- Seals the lid of a spraying drone's electronics hull against rain and spray drift.
- Datum: the centre of the hull's rim.
- The rim is 336 x 378 mm outside, with corners cut back 24 mm at 45 degrees and rounded 16 mm. Its flat land is 7 mm wide and widens to 9 mm rounds about the screws.
- Twelve 3.5 mm screws pass through at (±160, ±115), (±135, ±181), (±160, 0) and (0, ±181).
- Screwed down, lid and rim stand 1.4 mm apart.
- The lid is a nylon part that bends if the seal pushes hard; it is opened for service.
- 60 a year.

The gap is 1.4 mm and the lid is flexible, so I want a soft seal that still fills the gap where the lid bows between screws. Closed-cell foam does both and doesn't soak up water. At 2 mm free thickness it is squeezed by 30%.

The outline follows the land exactly: a 7 mm band that widens round each screw, so the foam closes round the hole on the inner side too. The holes are 4.5 mm for 3.5 mm screws, which leaves 0.5 mm all round, so a turning thread doesn't catch the foam and wind it up.

I cut it in one piece by laser. Strips would waste less foam but would leave joints, and each joint is a leak path. Sixty a year don't call for a cutting die.

The model, in FreeCAD:

```python
"""Deck gasket."""

import math

import FreeCAD as App
import Part
from FreeCAD import Vector

TAPPER_HOLE = 3.9
HULL_L = 336
HULL_W = 378
HULL_CORNER = 24
HULL_CORNER_R = 16
RIM_W = 7
RIM_SCREWS = [(160, 115), (135, 181)]
BOSS_D = 9
GASKET_T = 2
Z = Vector(0, 0, 1)
QUARTERS = [(1, 1), (-1, 1), (-1, -1), (1, -1)]


def four(x, y):
    return [(i * x, j * y) for i, j in QUARTERS]


def whole(quarter):
    half = quarter + [(-x, y) for x, y in reversed(quarter)]
    return half + [(-x, -y) for x, y in half]


HULL_PLAN = whole([(HULL_L / 2, HULL_W / 2 - HULL_CORNER), (HULL_L / 2 - HULL_CORNER, HULL_W / 2)])
RIM_HOLES = [p for at in RIM_SCREWS for p in four(*at)] + [p for s in (-1, 1) for p in ((0, s * RIM_SCREWS[1][1]), (s * RIM_SCREWS[0][0], 0))]


def hull_plate(inset=0):
    points = [Vector(x, y, 0) for x, y in HULL_PLAN]
    face = Part.Face(Part.makePolygon(points + points[:1]))
    if inset:
        face = face.makeOffset2D(-inset, join=2)
    plate = face.extrude(Z * GASKET_T)
    upright = [e for e in plate.Edges if e.BoundBox.ZLength > GASKET_T / 2]
    return plate.makeFillet(max(HULL_CORNER_R - inset, 2), upright)


def boss(x, y):
    # the seam faces outwards, where the boss is buried in the rim
    at = Vector(x, y, 0)
    return Part.makeCylinder(BOSS_D / 2, GASKET_T, at).rotated(at, Z, math.degrees(math.atan2(y, x)))


opening = hull_plate(RIM_W).cut([boss(x, y) for x, y in RIM_HOLES])
holes = [Part.makeCylinder(TAPPER_HOLE / 2 + 0.3, GASKET_T + 2, Vector(x, y, -1)) for x, y in RIM_HOLES]
gasket = hull_plate().cut(opening).cut(holes)

result = gasket
Part.show(result)
```
